The head of our toy robot needs a neck that fixes it to the shoulders without turning. Zero is the middle of the neck's foot, y forward.

Below is the shoulder cap, 0.25 sheet with a flat top 27.5 wide. The flat ends at y −10.6 behind. In front its edge runs from y 9.3 at the sides to 12.6 in the middle. It can be slotted wherever you need, provided the slots stay on the flat.

Above, the underside of the head lies at z 4. It is also 0.25 sheet, about 30 wide, with a window 10 wide and 5.5 deep centred at y 3; the head is still open at the back when you join them. The robot hangs from this joint when lifted by the head, about 1 N. It is in plain view. We need 16,000 a year.

Two sheets 4 mm apart have to be tied, with nothing showing outside. I draw a shallow box from 0.25 mm DC01, open below, 25.7 × 20.

The corners are R4. A square corner at y 10 would overhang the cap's sloping front edge, which is at about y 9.5 there. The top edge is R1 for the draw.

The top has an opening that matches the head's window. Two tongues, 4 wide, start from its short sides. They curl up through the window and back over the head's sheet, a full half turn, so they hook the head rather than just pinch it. The opening gives them their metal, and the head's open back gives access to fold them.

At the foot, the middle of each side has a 3 mm tab that goes through the cap and folds inward. With one on every side the neck cannot twist or rock.

The model, in FreeCAD:

```python
"""Neck collar."""

from math import cos, radians, sin

import FreeCAD as App
import Part
from FreeCAD import Vector

TIN = 0.25
BEND = 0.2  # inside radius of its folds
SLIP = 0.03  # between walls that nest
TAB_W, TAB_REACH = 3, 1.5
CHIN_Z = 114.3
NECK_W, NECK_D, NECK_CORNER_R, NECK_EDGE_R = 25.7, 20, 4, 1
THROAT_W, THROAT_D, THROAT_Y, TONGUE_W = 10, 5.5, 3, 4  # window that the collar's tongues fold into
CAP_TOP_Z = 110.3
NECK_H = CHIN_Z - CAP_TOP_Z
X, Y, Z = Vector(1, 0, 0), Vector(0, 1, 0), Vector(0, 0, 1)


def polar(r, angle, centre=Vector(0, 0, 0)):
    return centre + Vector(r * cos(radians(angle)), r * sin(radians(angle)), 0)


def bent_strip(width, straight, length, t, r, angle, corner):
    ahead = polar(1, 90 - angle)
    inner, outer = ([polar(radius, 180 - angle * k / 2, Vector(r, straight, 0)) for k in range(3)] for radius in (r, r + t))
    edges = []
    if angle:
        edges.append(Part.Arc(*inner).toShape())
    edges += Part.makePolygon([inner[2], inner[2] + ahead * length, outer[2] + ahead * length, outer[2]]).Edges
    if angle:
        edges.append(Part.Arc(*reversed(outer)).toShape())
    if straight:
        edges += Part.makePolygon([outer[0], Vector(-t, 0, 0), Vector(0, 0, 0), inner[0]]).Edges
    else:
        edges.append(Part.makeLine(outer[0], inner[0]))
    profile = Part.Face(Part.Wire(edges))
    profile.translate(Vector(0, 0, -width / 2))
    strip = profile.extrude(Vector(0, 0, width))
    if corner:
        tips = [e for e in strip.Edges if abs(e.Length - t) < 1e-4 and abs((e.CenterOfMass - inner[2]).dot(ahead) - length) < 1e-4]
        strip = strip.makeFillet(corner, tips)
    return strip


def flange(seat, width, straight, length, t=TIN, r=BEND, angle=90, corner=0.5):
    """A strip that runs straight out of the seat, bends through angle and goes on for length."""
    root, out, over = seat
    place = App.Placement(root, App.Rotation(over, out, over.cross(out), "XYZ"))
    return bent_strip(width, straight, length, t, r, angle, corner).transformed(place.toMatrix())


def tab(seat, closed, width=TAB_W, grip=TIN, reach=TAB_REACH, t=TIN, r=BEND, angle=90):
    """A tab that is folded over what lies within grip of its root, or still stands straight."""
    if closed:
        return flange(seat, width, grip - r, reach, t, r, angle)
    return flange(seat, width, 0, grip - r + radians(angle) * (r + t / 2) + reach, t, r, 0)


NECK_SEATS = [(way * (s * (size / 2 - TIN)), Z * -1, way * -s) for way, size in ((X, NECK_W), (Y, NECK_D)) for s in (-1, 1)]


def neck_form(inset):
    w, d, h = NECK_W - 2 * inset, NECK_D - 2 * inset, NECK_H - inset
    form = Part.makeBox(w, d, h, Vector(-w / 2, -d / 2, 0))
    form = form.makeFillet(NECK_CORNER_R - inset, [e for e in form.Edges if abs(e.CenterOfMass.z - h / 2) < 1e-4])
    return form.makeFillet(NECK_EDGE_R - inset, [e for e in form.Edges if abs(e.CenterOfMass.z - h) < 1e-4])


closed = True

wrap = TIN / 2 + SLIP
neck = neck_form(0).cut(neck_form(TIN))
neck = neck.cut(Part.makeBox(THROAT_W, THROAT_D, 4 * TIN, Vector(-THROAT_W / 2, THROAT_Y - THROAT_D / 2, NECK_H - 2 * TIN)))
tabs = [tab((Vector(s * THROAT_W / 2, THROAT_Y, NECK_H), X * -s, Z), closed, TONGUE_W, wrap, r=wrap, angle=180) for s in (-1, 1)]
tabs += [tab(seat, closed) for seat in NECK_SEATS]
neck = neck.multiFuse(tabs).removeSplitter()

result = neck
Part.show(result)
```
